An air spring needs a rolling seal between its piston, 95 mm across, and its housing's 107 mm bore. Air at up to 690 kPa, with traces of mineral oil, acts from below. The piston moves ±3.2 mm and tips by 0.9°.

All diameters are about the piston's axis. The inner edge is clamped outside a 57 mm hub, the outer edge inside a 119 mm lip. At both, the flat faces close to 1.25 mm, and the lower face has a groove 4.2 mm wide and 1.25 mm deep next to the hub or lip. Hub and lip each have a 4.8 mm round notch, centred on 57.5 mm at 22.5° and on 118.5 mm at 0°; the piston must not turn.

A ready-formed polyester fabric, 0.25 mm thick, goes on the side away from the air and carries the pull. 160 a year.

Oil traces rule out natural rubber, so this is nitrile, compression moulded onto the fabric. Rubber and fabric together are 1.25 mm thick, which just fills the clamped gap.

The gap between piston and bore is 6 mm. One fold fills it, with straight walls 9 mm high and a round crown. When the piston rises 3.2 mm the fold rolls by half of that, so the walls never run out. At full pressure the fold pulls with 0.69 MPa x 3 mm, about 2 N/mm, which the fabric takes.

A bead, 2.5 mm wide and 2 mm deep, runs along each edge. With the sheet it is 3.25 mm high and is squeezed to 2.5 mm in its groove, by 23%. It seals there and anchors the edge. The grooves are wider than the beads, so the rubber has somewhere to go.

A small lug on each edge sits in its notch with 0.25 mm play and stops the piston turning.

The model, in OpenSCAD:

```openscad
// Diaphragm. Nitrile, moulded onto the fabric with its fold. The bead along each edge, drawn as moulded, seals in its groove and anchors the edge.

$fn = 192;
eps = 0.01;

BORE = 107;
PISTON_D = 95;
DIAPHRAGM_T = 1.25;
FABRIC_T = 0.25;
FOLD_H = 9;
BEAD_H = 2;  // along both edges of the diaphragm
BEAD_W = 2.5;
BEAD_CIRCLES = [60, 116];
EDGE_PLAY = 0.25;
DIAPHRAGM_HOLE = BEAD_CIRCLES[0] - BEAD_W;
DIAPHRAGM_D = BEAD_CIRCLES[1] + BEAD_W;
NOTCH_D = 4.8;  // in hub and lip, for the diaphragm's two lugs
SECTION_FN = 96;  // facets of the small circles in the section

INNER_LUG = [DIAPHRAGM_HOLE, 22.5];  // diameter and angle
OUTER_LUG = [DIAPHRAGM_D, 0];


module fold(width, bottom) {
    translate([(BORE + PISTON_D) / 4, 0]) {
        translate([0, FOLD_H]) circle(d = width, $fn = SECTION_FN);
        translate([-width / 2, bottom]) square([width, FOLD_H - bottom]);
    }
}

// The section of the diaphragm between two depths from its pressure side.
module folded_ply(low, high) {
    hollow = (BORE - PISTON_D) / 2 - 2 * DIAPHRAGM_T;
    difference() {
        union() {
            translate([DIAPHRAGM_HOLE / 2, low])
                square([(DIAPHRAGM_D - DIAPHRAGM_HOLE) / 2, high - low]);
            fold(hollow + 2 * high, low);
        }
        fold(hollow + 2 * low, low - eps);
    }
}

// Woven polyester on the side away from the air; it carries the 2 N/mm of the fold at full pressure.
module diaphragm_fabric() {
    rotate_extrude() folded_ply(DIAPHRAGM_T - FABRIC_T, DIAPHRAGM_T + eps);
}

module bead() {
    translate([0, BEAD_W / 2 - BEAD_H]) {
        circle(d = BEAD_W, $fn = SECTION_FN);
        translate([-BEAD_W / 2, 0]) square([BEAD_W, BEAD_H - BEAD_W / 2]);
    }
}

module diaphragm() {
    rotate_extrude() {
        folded_ply(0, DIAPHRAGM_T - FABRIC_T);
        for (d = BEAD_CIRCLES) translate([d / 2, 0]) bead();
    }
    difference() {
        for (lug = [INNER_LUG, OUTER_LUG])  // they keep the piston from turning
            rotate([0, 0, lug[1]]) translate([lug[0] / 2, 0, 0])
                cylinder(r = NOTCH_D / 2 - EDGE_PLAY, h = DIAPHRAGM_T);
        diaphragm_fabric();
    }
}

diaphragm();
```
